- A pipe leads from a transformer's oil conservator to a shut-off valve, and beyond the valve sits a gas relay. This flange ends the pipe at the valve.
- When the relay is taken out for testing, the shut valve must stay on the pipe and hold back the conservator's oil.
- Datum: the pipe's axis, which lies level. The pipe is 33.7 mm outside.
- The valve is 80 mm square. Four M8 bolts on a 58 mm square pass through flange and valve into the relay.
- The valve also has two M8 threads of its own, 32 mm above and below the axis. Its stem lies crosswise.
- Seal: a nitrile ring, 48 × 32 mm, 4 mm thick, to be squeezed by about a fifth.
- Oil to 85 °C, 0.5 bar at most. 60 a year.

Taking the relay out removes the four long bolts, and with them everything that held the valve. The flange therefore has six bolt holes instead of four.

- **Retaining holes.** Two of 9 mm, 32 mm above and below the axis, take short screws into the valve's own threads. With the relay gone they hold the oil's 0.05 × π/4 × 48² = 90 N between them, and the push of the squeezed ring, which is far more: at some 3 N/mm² on π/4 × (48² − 32²) = 1,005 mm² it comes to 3 kN. That makes 1.6 kN a screw, and an M8 screw of class 8.8 is drawn up to about 15 kN.
- **Through holes.** Four of 9 mm on the 58 mm square, for the bolts that reach the relay.
- **Rebate.** 50 mm across and 3.2 mm deep. Flange and valve meet metal to metal, so the 4 mm ring is squeezed by 20% with six bolts or with two. The retaining holes begin 27.5 mm from the axis and leave 2.5 mm of metal round the rebate.
- **Pipe hole.** 33.9 mm, for welding.

The 80 mm square is plasma-cut from 12.7 mm mild steel, then rebated and drilled on the mill. It is painted after welding, with the seal face bare.

The model, in FreeCAD:

```python
"""Feed flange. The pipe's axis is z, and x points up; the valve meets the rebated face, z = 12.7."""

import FreeCAD as App
import Part
from FreeCAD import Vector

T13 = 12.7
SEAL_GAP = 3.2
WELD_PLAY = 0.2  # a pipe in the hole that it is welded into
CLEAR = {3: 3.4, 4: 4.5, 5: 5.5, 6: 6.6, 8: 9, 10: 11, 12: 13.5, 16: 18, 20: 22}
DN25 = (33.7, 3.2)
RETAINER_X = 32
RELAY_SEAT = (50, 32)
RELAY_SQUARE = 80
RELAY_BOLTS = 58


def corners_of(w, h=None):
    return [(i * w / 2, j * (h or w) / 2) for i, j in ((-1, -1), (1, -1), (1, 1), (-1, 1))]


def drill(part, places, d, depth):
    """The part with holes, each going in along -z from its place."""
    return part.cut([Part.makeCylinder(d / 2, depth, Vector(x, y, z - depth)) for x, y, z in places])


def plate(w, h, t, r=0, holes=()):
    """A rectangular plate on z = 0; holes are (diameter, places)."""
    part = Part.makeBox(w, h, t, Vector(-w / 2, -h / 2, 0))
    if r:
        part = part.makeFillet(r, [e for e in part.Edges if e.BoundBox.ZLength > t / 2])
    for d, places in holes:
        part = drill(part, [(x, y, t) for x, y in places], d, t)
    return part


def rebated(flange, t, seat):
    """The bolts draw the mating face down on the metal round the rebate, whose depth sets the gasket's squeeze and whose wall keeps it in."""
    return drill(flange, [(0, 0, t)], seat[0], SEAL_GAP)


MIDDLE = [(0, 0)]
RELAY_HOLES = corners_of(RELAY_BOLTS)
RETAINER_HOLES = [(side * RETAINER_X, 0) for side in (-1, 1)]  # their screws keep the shut valve on the feed pipe while the relay is out
holes = RELAY_HOLES + RETAINER_HOLES

flange = plate(RELAY_SQUARE, RELAY_SQUARE, T13, 8, [(DN25[0] + WELD_PLAY, MIDDLE), (CLEAR[8], holes)])
result = rebated(flange, T13, RELAY_SEAT)
Part.show(result)
```
